A roller brush turns at 250 rpm on a square tube. I'm looking for the axle end on the side without the drive. Zero is the tube's end, positive outward.

- **Tube:** 25 mm square, stainless 304, its end reamed to 22 and 42 deep. No play is allowed in this joint.
- **Brush segments:** plastic cores with a 25.2 mm square bore. They slide on and off over this part and end at +10. In the heat they may grow another 4 mm; after that they must be stopped.
- **Bearing:** 20 × 42 × 12, from +32 to +44. It comes off by hand when segments are changed, and its inner ring is otherwise clamped by an M8 screw and a 24 mm washer.

The end carries half of a 5 kg brush and no torque. It is always wet. Each robot has two, so 120 a year.

The segments have to pass over it, so nothing on this stub is wider than the tube: its body is 25 mm round. A groove, 23.9 across, begins at +14 for a circlip that stops the segments after their 4 mm of growth. With the circlip off, they slide away freely.

Inside the tube a spigot of 22.03 mm, 40 long, is pressed into the reamed end and then welded, so the joint can't work loose. The weld must be ground flush with the tube: the segments' bore leaves only 0.1 mm a side, and a standing bead would stop them. That calls for stainless 304, the tube's own steel, which welds well and doesn't rust.

The 25 mm body ends at +32 as the bearing's shoulder. The journal is 19.99 mm, so the ring slides off by hand. It stops at +43.5, half a millimetre inside the ring's face; the washer therefore clamps the ring, not the stub. The M8 thread is 16 deep. Half a 5 kg brush is only 25 N, so the fits set the sizes, not strength.

The part in FreeCAD (millimetres):

```python
"""Idle stub."""

import math
import FreeCAD as App
import Part
from FreeCAD import Vector

BEARING = (20, 42, 12, 27)
SHAFT_D, SEAT_D, BEARING_W, _ = BEARING
SEAT_Z = 3
END_FLOAT = 1  # room for this bearing's outer ring to slide outward in its hub
SHEET = 3
HOOD_END = 597
CORE = 25
CORE_END = 546
SPIGOT_D, SPIGOT_L, SPIGOT_PRESS = 22, 40, 0.03  # each stub is pressed into an end of the tube that is reamed clear of its seam, and welded
STUB_THREAD = 16
STUB_GROOVE = (23.9, 1.3)
BRUSH_PLAY = 4  # room at each circlip for the segments' PP cores, which grow along the steel tube in the heat
BRISTLE_END = 556
HUB_FACE = HOOD_END - SHEET
PITCH = {3: 0.5, 4: 0.7, 5: 0.8, 6: 1, 8: 1.25, 10: 1.5, 12: 1.75}
LEAD_IN = 0.5
OUTER_JOURNAL = SHAFT_D - 0.01  # h6: a nut or screw clamps these rings, and they come off by hand


def stepped(z, *steps):
    """(r, z) along a turned face from z upward through steps of (diameter, to z), with a lead-in on each outer corner."""
    line = []
    for k, (d, to) in enumerate(steps):
        r = d / 2
        free = [n < 0 or n == len(steps) or d - steps[n][0] >= 2 * LEAD_IN for n in (k - 1, k + 1)]
        line += [(r - LEAD_IN, z), (r, z + LEAD_IN)] if free[0] else [(r, z)]
        line += [(r, to - LEAD_IN), (r - LEAD_IN, to)] if free[1] else [(r, to)]
        z = to
    return [p for k, p in enumerate(line) if k == 0 or math.dist(p, line[k - 1]) > 1e-6]


def half_section(outside, inside=None):
    inside = inside or [(0, outside[0][1]), (0, outside[-1][1])]
    points = [Vector(r, 0, z) for r, z in outside + inside[::-1]]
    return Part.Face(Part.makePolygon(points + points[:1]))


def ring_section(d_in, d_out, z, width):
    return half_section([(d_out / 2, z), (d_out / 2, z + width)], [(d_in / 2, z), (d_in / 2, z + width)])


def turned(section):
    return section.revolve(Vector(0, 0, 0), Vector(0, 0, 1), 360)


def blind_hole(d, depth):
    """A hole that goes down from z = 0 and ends in a drill's point."""
    return turned(half_section([(0, -depth - 0.18 * d), (d / 2, -depth), (d / 2, 0)], [(0, 0)]))


def tapped(d, thread):
    """A thread that goes down from z = 0, with its core hole running on below it."""
    core, deep = d - PITCH[d], thread + 1.7 * PITCH[d]
    hole = Part.makeCylinder(d / 2, thread, Vector(0, 0, -thread))
    return hole.fuse(blind_hole(core, deep)).removeSplitter()


STUB_SEAT = HUB_FACE - SEAT_Z - BEARING_W - CORE_END  # places along the stubs, from the tube's end
IDLE_SEAT = STUB_SEAT - END_FLOAT  # the drive's bearing locates the brush; the idle one's outer ring slides in its hub
IDLE_END = IDLE_SEAT + BEARING_W - LEAD_IN
STUB_CLIP = BRISTLE_END + BRUSH_PLAY - CORE_END
SPIGOT = (SPIGOT_D + SPIGOT_PRESS, 0)
IDLE_STUB_PROFILE = stepped(-SPIGOT_L, SPIGOT, (CORE, IDLE_SEAT), (OUTER_JOURNAL, IDLE_END))


def stub(profile):
    """No wider than the tube, so that the brush's segments slide over it."""
    axle = turned(half_section(profile))
    return axle.cut(turned(ring_section(STUB_GROOVE[0], CORE + 1, STUB_CLIP, STUB_GROOVE[1])))


axle = stub(IDLE_STUB_PROFILE)
axle = axle.cut(tapped(8, STUB_THREAD).translated(Vector(0, 0, IDLE_END)))

result = axle
Part.show(result)
```
